- Fixes one free-turning wheel to the plastic hull of a toy-sized tracked vehicle and is its axle.
- Measured from the end face of the hull's stub: a blind hole, 1.38 mm in diameter, goes 5.0 mm in from a 1.5 mm mouth. The stub is ABS, at least 3.4 mm across.
- Outward, the wheel's hub lies from 0.1 to 5.15 mm, with a 2.7 mm bore. The wheel's outer face is at 6.2 mm, and nothing may stand beyond it. The outer dish is 6.9 mm across.
- The wheel must stay free however hard the pin is pushed in.
- Load: 15 N across the axis, 2.55 mm out from the stub.
- Dry indoor use, handled by children.
- 30,000 a year, fitted with a hand press.

The pin has to stop by itself at the right depth, so it is stepped. A 1.4 mm tip enters the hull, and the shoulder of the 2.5 mm shank lands on the stub. From shoulder to head is 5.35 mm, which leaves the 5.05 mm hub 0.3 mm of float when the shoulder is just down. The shoulder alone can't keep the wheel free however hard the pin is pushed: it bears on only 3.1 mm² of ABS, which at 40 MPa gives way at about 125 N, and a hand press can push harder. Sunk 0.3 mm, the pin would clamp the wheel. So the press must have a fixed stop, which halts its ram with the head's outer face 6.05 mm from the stub's end face.

At this number I cold head it from 2.5 mm wire. The tip loses 69% of the wire's area, about twice what an open die can take, so two blows extrude it with the wire trapped in the die, first to 1.9 mm and then to 1.4 mm, and a third forms the head. A smooth tip would have only 0.02 mm of grip in the hole, so a straight knurl is then rolled on it, whose crests are 0.22 mm larger than the hole and bite into the plastic. It has 11 ridges at 0.4 mm pitch, measures 1.6 mm over the crests and 1.2 mm in the grooves, and runs from 1.5 to 3.3 mm from the tip's end. The tip is 4.7 mm long and ends 0.3 mm short of the hole's floor, so the shoulder always seats first.

The tip is the weakest section: 15 x 2.55 = 38 N mm over 0.269 mm³ gives 142 MPa at the stub's end face, easy for hardened bolt steel. The knurl starts 1.4 mm deeper, and its grooves leave a core of 0.170 mm³. Even if the hole gave no support before it, 15 x 3.95 = 59 N mm would give about 350 MPa there, and this steel bears 640 MPa before it yields. The head is 3.6 mm across and 0.7 mm high, and stays 0.15 mm inside the wheel's face.

The model, in build123d:

```python
"""Axle pin."""

import math
from build123d import *

LEAD_IN = 0.3
ROOT_R = 0.3  # for corners named in roots; this pin has none
WHEEL_HUB = (0.9, 5.95)  # from the wheel's inner face, 0.8 nearer the hull than the stub's end face
AXLE_D, AXLE_TIP_D, AXLE_TIP_L, AXLE_HEAD_D, AXLE_HEAD_H = 2.5, 1.4, 4.7, 3.6, 0.7
WHEEL_FLOAT = 0.3
AXLE_KNURL, KNURL_D, KNURL_ROOT_D, KNURL_RIDGES = (1.5, 3.3), 1.6, 1.2, 11  # straight, of 0.4 pitch round the 1.4 tip


def turned(points, mode=Mode.ADD, roots=()):
    """An outline of (r, z) points, revolved about z; its corners at the heights in roots are rounded."""
    with BuildSketch(Plane.XZ) as outline:
        Polygon(*points, align=None)
        if roots:
            fillet([v for v in outline.vertices() if any(math.isclose(v.Y, z) for z in roots)], ROOT_R)
    revolve(outline.sketch, Axis.Z, mode=mode)


def axle_profile():
    """From the tip's end at z = 0, over the shoulder that stops on the stub's end face at z = 4.7, to the head. The knurl is a plain collar here."""
    crest, (start, end) = KNURL_D / 2, AXLE_KNURL
    tip, head = AXLE_TIP_D / 2, AXLE_TIP_L + WHEEL_HUB[1] - WHEEL_HUB[0] + WHEEL_FLOAT
    return [(0, 0), (tip - 0.15, 0), (tip, LEAD_IN), (tip, start), (crest, start), (crest, end), (tip, end), (tip, AXLE_TIP_L), (AXLE_D / 2, AXLE_TIP_L), (AXLE_D / 2, head), (AXLE_HEAD_D / 2, head),
            (AXLE_HEAD_D / 2, head + AXLE_HEAD_H - 0.2), (AXLE_HEAD_D / 2 - 0.3, head + AXLE_HEAD_H), (0, head + AXLE_HEAD_H)]


with BuildPart() as pin:
    turned(axle_profile())
    # Grooves of 90 degrees, cut a little past the crests, turn the collar into the knurl
    deep = (KNURL_D - KNURL_ROOT_D) / 2 + 0.03
    with BuildSketch(Plane.XY.offset(AXLE_KNURL[0])):
        with PolarLocations(KNURL_ROOT_D / 2, KNURL_RIDGES):
            Polygon((0, 0), (deep, -deep), (deep, deep), align=None)
    extrude(amount=AXLE_KNURL[1] - AXLE_KNURL[0], mode=Mode.SUBTRACT)

result = pin.part
```
